Design the gear that takes the drive from a servo's motor pinion and passes it to the next wheel. It runs greased at 5,200 rpm on a fixed 1 mm steel pin. Z = 0 is the 2.6 mm thrust pad under it.

- Motor pinion, brass: 9 teeth, module 0.2, 20°, shift +0.7, root radius 0.68, tip 1.19; centres 5.8 mm; Z −0.15 to 1.45.
- Wheel to be driven: 39 teeth, module 0.25, 20°, shift −0.7, root radius 4.45, tip 5.04; centres 6.0 mm; Z 1.0 to 2.2. It is fitted afterwards, from above.
- Another gear rests on this one at Z 2.5.
- The well round it has a radius of 5.18 mm.

Tooth forces at stall are 1 N in and 3.7 N out. The air can be damp and warm, and the servo should be quiet. Quantity: 500,000 a year.

The centres settle the teeth: 2 × 5.8 / 0.2 − 9 = 49 on the wheel, and 2 × 6.0 / 0.25 − 39 = 9 on the pinion above it. Both are moulded as one piece in plain PA6. The forces are small, and unfilled nylon fills fine teeth and runs quietly on brass.

The wheel's face is 0.7 mm, which leaves 0.3 mm under the next wheel. Its tip radius of 5.03 clears the well by 0.15 and the brass pinion's root by 0.09 mm. With 0.055 mm of backlash, that gives it room to swell.

The pinion runs up to Z 2.5 as the seat for the gear above. Its last 0.2 mm is chamfered, so the driven wheel slides into mesh. The bore is 1.04. Only 0.38 mm of rim remains under the pinion's teeth, which the light load allows. Three gate marks lie sunk in the underside, outside the thrust pad.

CAD program (CadQuery, mm):

```python
"""First gear, built at the height where it sits in the servo: the brief's Z = 0 is Z = 15.2 here."""

from math import acos, cos, hypot, pi, radians, sin, tan
import cadquery as cq

UPPER_SEAM = 15.4
LEAD_IN = 0.2
BORE_PLAY = 0.04  # of running fits, on the diameter
WELL_Z = UPPER_SEAM - 0.35  # floor of the deck's well for the first wheel
MESHES = ((0.2, 9, 49), (0.25, 9, 39), (0.4, 7, 23), (0.4, 7, 23))
WHEEL_FACES = (0.7, 1.2, 1.4, 3.6)
PRESSURE_ANGLE = (20, 20, 22.5, 22.5)
SHIFT = (0.7, 0.7, 0.35, 0.35)  # in modules, plus on pinions and minus on wheels
PINION_ADDENDUM = (0.75, 0.75, 0.9, 0.9)  # in modules
WHEEL_ADDENDUM = (1.35, 1.35, 1, 1)  # in modules
ROOT_GAP = (0.45, 0.25, 0.2, 0.2)  # in modules
BACKLASH = (0.055, 0.04, 0.04, 0.04)
TOOTH_CHAMFER = 0.2  # on the ends that slide into mesh
TIER_GAP = 0.3  # between one wheel and the next above
GATE_RING_R, GATE_DIMPLE_D = 1.9, 0.9  # the three gates of a compound gear lie sunk in its underside
THRUST_PAD_H = 0.15
PIN_D = 1
WHEEL_Z = [WELL_Z + THRUST_PAD_H + TIER_GAP * k + sum(WHEEL_FACES[:k]) for k in range(4)]
WHEEL_TOP = [z + face for z, face in zip(WHEEL_Z, WHEEL_FACES)]
PINION_R = [module * (teeth / 2 + PINION_ADDENDUM[k] + SHIFT[k]) for k, (module, teeth, _) in enumerate(MESHES)]


def polar(radius, angle):
    return radius * cos(angle), radius * sin(angle)


def flank_foot(base_r, root_r, half_gap):
    """The radius at which a full round root runs tangent into the involute; half_gap is the angle at the base circle."""
    if root_r < base_r * (1 - sin(half_gap)) / cos(half_gap):
        return base_r
    angle = 0.6  # pressure angle at the round's centre, by Newton's method
    for _ in range(8):
        angle -= (1 / cos(angle) - tan(angle) + angle - half_gap - root_r / base_r) * (1 + 1 / sin(angle))
    return base_r * hypot(1, angle - half_gap)


def involute_teeth(mesh, teeth, shift, addendum, dedendum, first):
    """Outline of a spur gear of that mesh, with round roots and one tooth pointing at the angle first."""
    module = MESHES[mesh][0]
    alpha, pitch_r, step = radians(PRESSURE_ANGLE[mesh]), module * teeth / 2, 2 * pi / teeth
    base_r = pitch_r * cos(alpha)
    tip_r, root_r = pitch_r + module * (shift + addendum), pitch_r + module * (shift - dedendum)
    half_at_base = (pi / 2 + 2 * shift * tan(alpha) - BACKLASH[mesh] / 2 / module) / teeth + tan(alpha) - alpha
    foot_r = flank_foot(base_r, root_r, step / 2 - half_at_base)
    radii = [foot_r + (tip_r - foot_r) * (k / 4) ** 1.5 for k in range(5)]
    flank = [(r, half_at_base - tan(acos(base_r / r)) + acos(base_r / r)) for r in radii]
    outline = cq.Workplane("XY").moveTo(*polar(foot_r, radians(first) - flank[0][1]))
    for k in range(teeth):
        middle = radians(first) + k * step
        rising = [polar(r, middle - half) for r, half in flank]
        falling = [polar(r, middle + half) for r, half in reversed(flank)]
        outline = (
            outline.spline(rising[1:], includeCurrent=True)
            .threePointArc(polar(tip_r, middle), falling[0])
            .spline(falling[1:], includeCurrent=True)
            .threePointArc(polar(root_r, middle + step / 2), polar(foot_r, middle + step - flank[0][1]))
        )
    return outline.close()


def pinion_plan(mesh):
    """The pinion of a mesh, with a tooth toward its wheel."""
    teeth, dedendum = MESHES[mesh][1], WHEEL_ADDENDUM[mesh] + ROOT_GAP[mesh]
    return involute_teeth(mesh, teeth, SHIFT[mesh], PINION_ADDENDUM[mesh], dedendum, -90 if mesh == 2 else 90)


def wheel_plan(mesh):
    """The wheel of a mesh, with a gap toward its pinion."""
    teeth, dedendum = MESHES[mesh][2], PINION_ADDENDUM[mesh] + ROOT_GAP[mesh]
    return involute_teeth(mesh, teeth, -SHIFT[mesh], WHEEL_ADDENDUM[mesh], dedendum, (90 if mesh == 2 else -90) + 180 / teeth)


def toothed(plan, tip_r, start, end, size=TOOTH_CHAMFER):
    """Teeth from the height start up to the height end, where they are chamfered."""
    length = end - start
    cone = cq.Solid.makeCone(tip_r - size + length, tip_r - size, length)
    return plan.extrude(length).intersect(cq.Workplane(obj=cone)).translate((0, 0, start))


def lead_in(x, y, z, diameter, size=LEAD_IN):
    """The cone that chamfers the mouth of a hole that opens downward at height z."""
    return cq.Workplane(obj=cq.Solid.makeCone(diameter / 2 + size, diameter / 2, size, cq.Vector(x, y, z)))


def gate_places():
    return [polar(GATE_RING_R, radians(angle)) for angle in (30, 150, 270)]


mesh = 0
shaft = PIN_D
top = WHEEL_Z[2]

gear = (
    wheel_plan(mesh)
    .extrude(WHEEL_FACES[mesh])
    .translate((0, 0, WHEEL_Z[mesh]))
    .union(toothed(pinion_plan(mesh + 1), PINION_R[mesh + 1], WHEEL_TOP[mesh], top))
    .faces(">Z")
    .workplane(origin=(0, 0, top))
    .hole(shaft + BORE_PLAY)
    .cut(lead_in(0, 0, WHEEL_Z[mesh], shaft + BORE_PLAY, LEAD_IN / 2))
)
for x, y in gate_places():
    gear = gear.cut(lead_in(x, y, WHEEL_Z[mesh], GATE_DIMPLE_D - LEAD_IN, LEAD_IN / 2))

result = gear
```
